Press to release: this key locks a slide-out water tank into a robot's tail. It sits in a well in the tank's top. y runs back from the rear face of the bay's front wall, z up from the floor.

1. The wall is 2.3 mm thick. A notch, 16.6 mm wide and open below, leaves it a lower edge at z = 70.8. The key must catch behind it and lock by itself as the tank slides in.
2. The well is 61.6 mm wide in front, 57.8 mm behind and 24.2 mm long. Two ribs at its rear, x = 18 and -18, y = 23.8, can guide the key.
3. Two sleeves at x = 20 and -20, y = 5.3, run from z = 62 to 70. Their bore narrows downward from 5.45 to 5.28 mm. Under each, an 8 mm washer on a 2.2 x 6.5 mm tapping screw holds the key in against its spring.
4. A 6 mm spring at y = 11.3 presses up at z = 73.6, with 2.2 N at rest and 4.7 N after 3 mm.
5. The top continues the glossy skin, which falls from about z = 77.4 in front to 75.9 behind.
6. It holds a 20 N pull on the tank. Wet hands. 60,000 a year.

The key is part of the visible skin, so it is PC-ABS from a polished cavity, 3 mm thick, with a gap of about 0.4 mm to the well's sides.

Two tapered posts, 5 mm at the foot, run in the sleeves. Each is cored 1.8 mm for its screw. Cross ribs on them land on the sleeves after 3 mm. The grip, 29 x 10 mm and about 2.5 mm high, lies 12 mm behind the posts, so a thumb would tilt the key. The long rear edge therefore runs against the two ribs.

A solid grip would make the part about 5.6 mm thick there, against 3 mm round it, and the gloss would show a sink. The grip is therefore cored from below with a pocket 23 x 4 mm and 2.6 mm deep, which leaves 3 mm over it.

The hook passes under the wall and rises 1.8 mm behind its edge. A 3 mm press clears it by 1.2 mm. Its nose slopes at 30 degrees, so the wall pushes the key down as the tank goes home, and it narrows to find the notch.

Under a 20 N pull the neck, 13.6 x 2.1 mm, bends with a lever of about 2.2 mm. That is 44 / 10 = 4.4 MPa, about 5 with the direct pull.

The model, in FreeCAD:

```python
"""Tank key. Here y starts at the robot's middle: it is the brief's y plus 58.7. z is the same."""

import math
import FreeCAD as App
import Part
from FreeCAD import Vector

DRAFT = 0.6
SHELL = 3.0
WALL = 2.5
FAR = 200
Z_CREASE = 67.5
Z_SHOULDER = 74.3
Z_TOP = 78
SHOULDER_SIZES = (150, (145, 290, 290, 112), (112, 220, 480, 87), -7)
CREST_SIZES = (137, (127.5, 290, 290, 99), (62, 150, 1100, 46), -14)
BROW_SIZES, Z_BROW, BROW_RISE = (161.5, (161.5, 287, 287, 123), (156.5, 255, 280, 125)), 68, 0.7
Z_PANEL = 74.5
Z_PANEL_TOP = 76.5
SMALL_PILOT = 1.8
SMALL_BOSS = 5
BAY_FRONT = 58.7
KEY_HALF, KEY_REAR, KEY_R, GRIP, GRIP_Y = 30.5, 82.5, 8, (29, 10), 76
KEY_POSTS = [(20, 64), (-20, 64)]
KEY_SPRING = (0, 70)
KEY_TRAVEL = 3
KEY_SLEEVE_Z = (62, 70)
Z_CATCH = 70.8
HOOK_RAMP = 30
HOOK_W = 13.6


def tan(angle):
    return math.tan(math.radians(angle))


def polar(radius, angle, about=(0, 0)):
    return (about[0] + radius * math.cos(math.radians(angle)), about[1] + radius * math.sin(math.radians(angle)))


def both(*points):
    """Each point, and its twin on the other side."""
    return [(s * p[0], *p[1:]) for p in points for s in (1, -1)]


def arc_centres(half, depth, side_r, end_r, corner_r):
    """The centres of the side, corner and end arcs of a quarter outline."""
    side, end = Vector(half - side_r, 0, 0), Vector(0, depth - end_r, 0)
    way, gap = (end - side).normalize(), (end - side).Length
    along = ((side_r - corner_r) ** 2 - (end_r - corner_r) ** 2 + gap**2) / (2 * gap)
    return side, side + way * along + Vector(-way.y, way.x, 0) * math.sqrt((side_r - corner_r) ** 2 - along**2), end


def bowed(half, front, rear, y=0):
    """A rectangle with bowed sides and round corners."""

    def wire(inset, z):
        edges = []
        for turn, (depth, side_r, end_r, corner_r) in ((1, rear), (-1, front)):
            side, corner, end = arc_centres(half, depth, side_r, end_r, corner_r)
            first, second = (corner - side).normalize(), (corner - end).normalize()
            points = [side + way * (side_r - inset) for way in (Vector(1, 0, 0), (Vector(1, 0, 0) + first).normalize(), first)]
            points += [corner + way * (corner_r - inset) for way in ((first + second).normalize(), second)]
            points += [Vector(0, depth - inset, 0)] + [Vector(-p.x, p.y, 0) for p in points[::-1]]
            points = [Vector(turn * p.x, y + turn * p.y, z) for p in points]
            edges += [Part.Arc(*points[k : k + 3]).toShape() for k in range(0, 10, 2)]
        return Part.Wire(edges)

    return wire


def belt(*circles):
    """A line drawn tight round circles (x, y, r), anticlockwise."""

    def wire(inset, z):
        pairs = list(zip(circles, circles[1:] + circles[:1]))
        normals = [math.degrees(math.atan2(b[1] - a[1], b[0] - a[0]) - math.acos((a[2] - b[2]) / math.dist(a[:2], b[:2]))) for a, b in pairs]
        edges = []
        for k, (a, b) in enumerate(pairs):
            on = lambda c, angle: Vector(*polar(c[2] - inset, angle, c), z)
            sweep = (normals[k] - normals[k - 1]) % 360
            edges.append(Part.Arc(*(on(a, normals[k - 1] + sweep * t) for t in (0, 0.5, 1))).toShape())
            edges.append(Part.LineSegment(on(a, normals[k]), on(b, normals[k])).toShape())
        return Part.Wire(edges)

    return wire


def rectangle(x0, x1, y0, y1, r=0):
    if r:
        return belt((x0 + r, y0 + r, r), (x1 - r, y0 + r, r), (x1 - r, y1 - r, r), (x0 + r, y1 - r, r))
    return lambda i, z: Part.makePolygon([Vector(x0 + i, y0 + i, z), Vector(x1 - i, y0 + i, z), Vector(x1 - i, y1 - i, z), Vector(x0 + i, y1 - i, z), Vector(x0 + i, y0 + i, z)])


def centred(width, depth, r=0):
    return rectangle(-width / 2, width / 2, -depth / 2, depth / 2, r)


def circle(d):
    return lambda inset, z: Part.Wire([Part.makeCircle(d / 2 - inset, Vector(0, 0, z))])


BROW = bowed(*BROW_SIZES)
SHOULDER = bowed(*SHOULDER_SIZES)
CREST = bowed(*CREST_SIZES)
KEY = belt(*both((KEY_HALF - 1, BAY_FRONT + 1, 1))[::-1], *both((KEY_HALF - 2 - KEY_R, KEY_REAR - KEY_R, KEY_R)))


def true_plane(face):
    """A flat side of a loft as a plane."""
    if isinstance(face.Surface, Part.BSplineSurface) and face.Surface.isPlanar():
        points = [v.Point for v in face.OuterWire.OrderedVertexes]
        return Part.Face(Part.makePolygon(points + points[:1]))
    return face


def lofted(outline, *levels):
    """An outline lofted straight from level to level, each as (inset, z)."""
    loft = Part.makeLoft([outline(*level) for level in levels], True, True)
    return Part.Solid(Part.Shell([true_plane(face) for face in loft.Faces]))


def drafted(outline, z0, z1, inset=0, draft=DRAFT):
    """An outline extruded from z0, where it has its size, to z1, narrowing by the draft."""
    return lofted(outline, (inset, z0), (inset + abs(z1 - z0) * tan(draft), z1))


def cored(d, z0, z1):
    """A hole that a drafted pin forms from z0 to z1; d is its size half way."""
    return drafted(circle(d), z0, z1, -abs(z1 - z0) / 2 * tan(DRAFT))


def rear_skin(wall=0.0):
    """The top of the robot's outside at the rear; with a wall, the room inside it."""
    brow = BROW(0.5 * wall, 0)
    brow.Placement = App.Placement(Vector(0, 0, Z_BROW - 0.85 * wall), App.Rotation(Vector(1, 0, 0), BROW_RISE))
    return Part.makeLoft([brow, SHOULDER(0.3 * wall, Z_SHOULDER - wall), CREST(0, Z_TOP - wall)], True, False, False, 8)


Z_KEY_SEAT = 73.6
Z_ROOT = 75.5  # the posts end here, within the thickness of the plate
HOOK_TIP = BAY_FRONT - WALL - 1 - KEY_TRAVEL / tan(HOOK_RAMP)

plate = Part.Face(KEY(0.1, Z_CREASE)).extrude(Vector(0, 0, Z_TOP + 1 - Z_CREASE))
plate = plate.common(rear_skin()).cut(rear_skin(SHELL))

# posts, stops, spring seat and hook
parts = []
for x, y in KEY_POSTS:
    parts.append(drafted(circle(SMALL_BOSS), KEY_SLEEVE_Z[0], Z_ROOT, draft=-DRAFT).translated(Vector(x, y, 0)))
    parts.append(drafted(centred(SMALL_BOSS + 4, 1.5), KEY_SLEEVE_Z[1] + KEY_TRAVEL, Z_ROOT, draft=-DRAFT).translated(Vector(x, y, 0)))
parts.append(drafted(centred(8, 1.5), Z_KEY_SEAT, Z_ROOT, draft=-DRAFT).translated(Vector(*KEY_SPRING, 0)))
parts.append(drafted(circle(3.8), Z_KEY_SEAT - 2, Z_ROOT, draft=-DRAFT).translated(Vector(*KEY_SPRING, 0)))
parts.append(drafted(rectangle(-7, 7, BAY_FRONT + 0.6, BAY_FRONT + 2.6), Z_CATCH - 2.4, Z_ROOT, draft=-DRAFT))

wall, low, high = BAY_FRONT - WALL - 0.2, Z_CATCH - 2.4, Z_CATCH - 0.3
hook = [(HOOK_TIP, low), (BAY_FRONT + 2, low), (BAY_FRONT + 2, Z_PANEL_TOP), (BAY_FRONT + 0.05, Z_PANEL_TOP), (BAY_FRONT - 0.02, high), (wall, high), (wall, Z_CATCH + 1.8), (wall - 0.8, Z_CATCH + 1.8), (HOOK_TIP, low + 1.2)]
# its nose is tapered, and finds the notch
profile = Part.Face(Part.makePolygon([Vector(-HOOK_W, y, z) for y, z in hook + hook[:1]]))
nose = belt(*[(s * (x - 1), y, 1) for s in (1, -1) for x, y in ((HOOK_W / 2 - 2.5, HOOK_TIP + 0.9), (HOOK_W / 2, wall - 1), (HOOK_W / 2, FAR))[::s]])
parts.append(profile.extrude(Vector(2 * HOOK_W, 0, 0)).common(drafted(nose, low, Z_TOP)))

grip = lofted(centred(*GRIP, 4.9), (0, Z_TOP - 2), (0.6, Z_TOP - 0.2), (1.8, Z_TOP + 0.5), (3.4, Z_TOP + 0.8))
parts.append(grip.translated(Vector(0, GRIP_Y, 0)))
key = plate.multiFuse(parts).removeSplitter()

# cored from below, against a sink in the gloss
key = key.cut(drafted(centred(*GRIP, 4.9), Z_KEY_SEAT - 1, Z_TOP + 0.8 - SHELL, inset=SHELL).translated(Vector(0, GRIP_Y, 0)))
for x, y in KEY_POSTS:
    key = key.cut(cored(SMALL_PILOT, KEY_SLEEVE_Z[0], Z_PANEL).translated(Vector(x, y, 0)))

result = key.removeSplitter()
Part.show(result)
```
